Two upright channels on a mower deck take the machine's lift arms. This part ties the channels together and is strapped to the deck at its middle.

Datum: the part's own axis, 50 mm above the deck, and the machine's centreline.
1. Each channel has two 3 mm cheeks. Their outer faces lie at y ±163 and ±199, and the part passes through all four.
2. The arms pivot inside the channels, 60 mm behind the axis and 8 mm above it. Their noses sweep a radius of 44 mm about that pivot.
3. A steel strap holds the part down at y 0, over a width of 50 mm.
4. If one arm hits its stop alone, 288 N m twists one channel against the other.
5. Cut grass and water collect here.
6. One a machine, 250 a year.

Twist decides the section, and a round tube carries it with the least steel. The arms' noses set the limit: 60.5 mm to the pivot less 44 mm leaves a radius of 16.5 mm.

I take 30 × 2.5 mm tube of S235, which clears the noses by at least 1.5 mm. Its torsion modulus is 2,745 mm³, so 288 N m gives 105 MPa if the deck helps with nothing. S235 yields in shear at about 135 MPa.

The tube is sawn to 398 mm, flush with the outermost cheeks. It is welded to all four cheeks, so each channel is held at two places 33 mm apart and can't lean. The strap at the middle needs no hole, so the tube isn't weakened there.

The open ends are closed with push-in plugs to keep wet grass out. Powder coat follows the welding.

The model, in CadQuery:

```python
"""Cross tube. It is drawn along z, which is y on the machine; z = 0 is the machine's centreline."""

import cadquery as cq

ARM_Y = 181
CHANNEL_W = 36
CROSS_D = 30
CROSS_WALL = 2.5

CROSS_L = 2 * ARM_Y + CHANNEL_W


def make_cross_tube():
    return (
        cq.Workplane("XY")
        .workplane(offset=-CROSS_L / 2)
        .circle(CROSS_D / 2)
        .circle(CROSS_D / 2 - CROSS_WALL)
        .extrude(CROSS_L)
    )


result = make_cross_tube()
```
